- Pads the shin and outer calf inside a rigid cuff of a walking exoskeleton.
- The cuff is 100 mm high, and its four corners are rounded by 8 mm. Its inside has a 37 mm flat on the outer side of the leg. From there an arc of 57.5 mm radius runs 100° round the front, and one of 45.5 mm runs 28° rearward.
- M5 button heads, 9.5 mm in diameter and 2.75 high, stand on the flat in two columns 24 mm apart. The front column lies 6.5 mm from the flat's front end. Along the leg they sit at mid height and 25 mm above it, on both legs. The same cuff serves both, turned upside down on the left.
- The screws must stay reachable with a key, and must not be felt.
- Load: 380 N forward, if this cuff alone takes the rated knee torque of 47 N m, 123 mm below the knee.
- Against clothing or skin, wiped between wearers.
- One liner for both legs, 200 a year.

Foam sheet is enough: the cuff gives the shape and the liner only has to follow it. I cut a flat blank about 150 mm long and 100 high, form it to the cuff and glue it in. No foam mould is needed.

The liner's four corners are rounded by 8 mm, cut so on the blank, and end flush with the cuff's. Square ones would stand about 3.3 mm out past them, where wiping would lift them.

It is 10 mm thick. The screw heads stand 2.75 mm high, so they stay more than 7 mm below the face that touches the leg. On the front arc, the load spreads over about 56 x 100 mm as seen from ahead: 380 N gives 0.07 MPa, for the moment of a push.

Eyes of 11 mm let each head sit in the foam and a key reach it, so the cuff comes off without tearing the liner.

The liner goes in upside down on the left leg, so the upper screws meet it on the other side of its middle row, which both legs share. Six eyes, in two columns of three, therefore serve both.

CAD program (CadQuery, mm):

```python
"""Shank liner. z runs along the leg from mid height, up on the right leg and down on the left; x points to the leg's outer side, y forward. FRONT, along x, is thus the outer side."""

import math
import cadquery as cq

RIGHT, LEFT = 1, -1
SIDES = {RIGHT: "right", LEFT: "left"}


def grid(xs, ys):
    return [(x, y) for x in xs for y in ys]


def both(v):
    return -v, v


CUFF_PITCH, CUFF_SPREAD = 25, 12
CUFF_R, CUFF_HEIGHT, CUFF_LEAD = 70, 100, 6
CUFF_Y, CUFF_SCREWS = -123, -110.5
CUFF_FOAM = 10
CUFF_FLAT = 6.5
CUFF_CORNER = 8
CUFF_ENDS = (332, 100)
LINER_EYE = 11


def shifted(span, by):
    return [end - by for end in span]


def cuff_rounds(grow):
    """The rear and the front arc; the flat between them lies on the outer side of the leg."""
    return [(abs(y), y, CUFF_R - abs(y) + grow) for y in shifted(both(CUFF_SPREAD + CUFF_FLAT), CUFF_LEAD)]


def cuff_screws():
    """Along the leg and across it, from their middle."""
    return grid(both(CUFF_PITCH / 2), both(CUFF_SPREAD))


def cuff_eyes():
    """Four for the right leg, four for the left."""
    return sorted({(across - CUFF_LEAD, side * (CUFF_SCREWS - CUFF_Y + along)) for side in SIDES for along, across in cuff_screws()})


def on_round(arc, bearing):
    x, y, r = arc
    a = math.radians(bearing)
    return x + r * math.cos(a), y + r * math.sin(a)


start, end = CUFF_ENDS
inner_rear, inner_front = cuff_rounds(-CUFF_FOAM)
outer_rear, outer_front = cuff_rounds(0)

liner = (
    cq.Workplane("XY")
    .moveTo(*on_round(inner_rear, start))
    .threePointArc(on_round(inner_rear, (start + 360) / 2), on_round(inner_rear, 0))
    .lineTo(*on_round(inner_front, 0))
    .threePointArc(on_round(inner_front, end / 2), on_round(inner_front, end))
    .lineTo(*on_round(outer_front, end))
    .threePointArc(on_round(outer_front, end / 2), on_round(outer_front, 0))
    .lineTo(*on_round(outer_rear, 0))
    .threePointArc(on_round(outer_rear, (start + 360) / 2), on_round(outer_rear, start))
    .close()
    .extrude(CUFF_HEIGHT / 2, both=True)
)

# flush with the cuff's corners
liner = liner.edges("%LINE").filter(lambda e: e.Length() < 2 * CUFF_FOAM).fillet(CUFF_CORNER)

eyes = (
    cq.Workplane("YZ", origin=(CUFF_R, 0, 0))
    .pushPoints(cuff_eyes())
    .circle(LINER_EYE / 2)
    .extrude(-CUFF_FOAM)
)

result = liner.cut(eyes)
```
